A hospital robot of about 100 kg rolls on castors bolted under a flat shelf, which stands out from an upright bulkhead. The shelf needs a brace beside each castor.

- Datum: the corner where the shelf's top (z = 0) meets the bulkhead's face (y = 0).
- Shelf 6 mm and bulkhead 4 mm thick, both mild steel; the bulkhead may be cut to suit.
- The brace's mid-plane lies 56 mm inboard of the castor's swivel axis. A 4 mm frame wall meets the bulkhead's far face in the same plane. From z = 40 to z = 185 the battery's opening leaves only a strip of that wall, 6.5 mm wide, along the bulkhead.
- The swivel axis is at y = 122; the wheel touches the floor as far out as y = 152. Worst load: 500 N upward there.
- Room: the shelf ends at y = 166; a flange on the bulkhead overhangs at z = 192.
- Indoors, near wet floors.
- 120 a year.

The castor tries to fold the shelf up against the bulkhead with 500 × 0.152 = 76 N m. A plate on edge resists that with little metal, so the gusset is a flat blank, laser cut from 4 mm S235 and welded to both neighbours.

It runs 157 mm along the shelf, past the furthest wheel contact, and 179 mm up the bulkhead, under the flange. If the bulkhead were backed over the plate's full height, the stress there would be 76,000 / (4 × 179² / 6) = 3.6 MPa; on upright sections further out it is about 6 MPa at most. But the frame wall behind is whole only up to z = 40, where the battery's opening begins. Even if the lowest 40 mm took the whole moment, the stress there would be 76,000 / (4 × 40² / 6) = 71 MPa, under a third of the 235 MPa at which S235 yields, so stiffness and weld length set the size, not strength. At 4 mm it matches the frame wall, and below the opening the load passes straight on into that wall.

The long edge slopes, because the moment falls off toward the castor. Both ends keep 20 mm of height or width; a sharp point would burn away in welding. One tab, 30 mm long, enters a slot in the bulkhead 44 mm above the shelf and sets the plate's place without a jig. With 0.3 mm of play in a slot only 4 mm deep, the far end can still swing about 12 mm to either side, so a square holds the plate at right angles to the bulkhead while it is tacked.

The model, in FreeCAD:

```python
"""Front gusset, drawn flat: x runs out along the shelf, y up the bulkhead, z through the plate.
The datum corner of shelf and bulkhead is at x = 148, y = 106."""

import FreeCAD as App
import Part
from FreeCAD import Vector

WALL_T = 4
PLATE_T = 6
TAB = 30
CASTOR_H = 100
SHELF_Z = CASTOR_H + PLATE_T
BAY_Y = 144
GUSSET_TAB = 150
GUSSET_TOP, GUSSET_Y = 285, 305

BAY_OUT = BAY_Y + WALL_T

outline = Part.makePolygon([
    Vector(BAY_OUT, SHELF_Z, 0),
    Vector(GUSSET_Y, SHELF_Z, 0),
    Vector(GUSSET_Y, SHELF_Z + 20, 0),
    Vector(BAY_OUT + 20, GUSSET_TOP, 0),
    Vector(BAY_OUT, GUSSET_TOP, 0),
    Vector(BAY_OUT, SHELF_Z, 0),
])
gusset = Part.Face(outline).extrude(Vector(0, 0, WALL_T))
tab = Part.makeBox(2 * WALL_T, TAB, WALL_T, Vector(BAY_OUT - WALL_T, GUSSET_TAB - TAB / 2, 0))

result = gusset.fuse(tab).removeSplitter()
Part.show(result)
```
